Background: in a cookie press, a pawl on the trigger pushes a toothed rod forward one tooth per squeeze.

- Teeth: two rows, each 1 mm wide, 8 mm apart between centres. Pitch 3.5 mm, depth 1.8 mm; a square face, 0.9 mm of flat root, then a ramp.
- Pin: 4.9 mm, held in two trigger cheeks about 17 mm apart. At rest it lies 14.9 mm behind the pawl's pushing edge and 10.7 mm to the side of it.
- Thrust on the rod: up to 471 N, shared by both rows; about 560 N on the pin.
- A light spring presses the pawl into the teeth. Two prongs, 4.6 to 7.2 mm each side of the rod's middle, must be able to lift it out.
- It rides over a ramp at every return, in a damp kitchen.
- Make 200,000 a year.

Both rows need pushing equally, so the pawl is a small channel: a web across the rod and an ear at each side for the pin. It is stamped from 1.5 mm strip, with the ears bent up.

The web is 16.4 mm wide. It fits between the cheeks and overhangs the rod by 3.7 mm a side, where the prongs lift it. The teeth press 3.4 mm inside the ears, so the web bends: 235 N × 3.4 mm over a section of 7 × 1.5 mm gives about 305 MPa. Annealed stainless would yield, so I take 420, hardened to 46 HRC, tumbled and passivated.

At 1.5 mm the edge is thicker than the flat root and rests slightly up the ramp, but it still covers 1.3 mm of the tooth's face.

The eyes lie 16.5 mm behind the pushing face, clear of the bends, in ears 10 mm wide. They also serve as pilots in the die.

The part in FreeCAD (millimetres):

```python
"""Pawl."""

from math import radians, tan
import FreeCAD as App
import Part
from FreeCAD import Vector

ROD_W = 9
PITCH = 3.5
TOOTH_H = 1.8
LAND = 0.3
ROOT = 0.9
ROOT_X = ROD_W / 2 - TOOTH_H
SLOPE = TOOTH_H / (PITCH - LAND - ROOT)
PUSHED = 3  # at rest the tooth to be pushed lies this many pitches behind the zero of PAWL_PIN and PAWL_TIP
PAWL_PIN = Vector(14.5, 26.5, 0)
PAWL_PIN_D = 5
PAWL_T, PAWL_W, PAWL_H, PAWL_BEND, EAR_R, PAWL_TILT = 1.5, 16.4, 7, 2.25, 5, -10  # tilted at rest, square at half stroke
SLACK = 1.1  # at rest the pawl's edge is this far behind its tooth, so that it drops in under load too
PAWL_TIP = Vector(ROOT_X + SLOPE * (SLACK + PAWL_T - ROOT) + PAWL_T * tan(radians(PAWL_TILT)), PUSHED * PITCH + SLACK, 0)
EYE = App.Rotation(Vector(0, 0, 1), -PAWL_TILT).multVec(PAWL_PIN - PAWL_TIP)


def pawl_ear():
    x, y = EYE.x, EYE.y
    root = PAWL_BEND + 2 * PAWL_T
    return [(PAWL_H, root, 1), (x + EAR_R, y - 2, 3.5), (x + EAR_R, y + EAR_R, 4), (x - EAR_R, y + EAR_R, 4), (0, root, 1)]


def rounded_bar(inset, radius):
    bar = Part.makeBox(20, 60 - 2 * inset, PAWL_W - 2 * inset, Vector(0, inset, inset - PAWL_W / 2))
    return bar.makeFillet(radius, [e for e in bar.Edges if e.BoundBox.XLength > 1])


corners = [(0, 0, 0), (PAWL_H, 0, 0), *pawl_ear()]  # (x, y, corner radius)
points = [Vector(x, y, -PAWL_W) for x, y, r in corners]
side = Part.Face(Part.makePolygon(points + points[:1])).extrude(Vector(0, 0, 2 * PAWL_W))
for x, y, r in corners:
    if r:
        corner = Vector(x, y, 0)
        edge = min(side.Edges, key=lambda e: (e.CenterOfMass - corner).Length)
        side = side.makeFillet(r, [edge])
side = side.cut(Part.makeCylinder(PAWL_PIN_D / 2, 2 * PAWL_W, Vector(EYE.x, EYE.y, -PAWL_W)))

tube = rounded_bar(0, PAWL_BEND + PAWL_T).cut(rounded_bar(PAWL_T, PAWL_BEND))
pawl = tube.common(side)

result = pawl
Part.show(result)
```
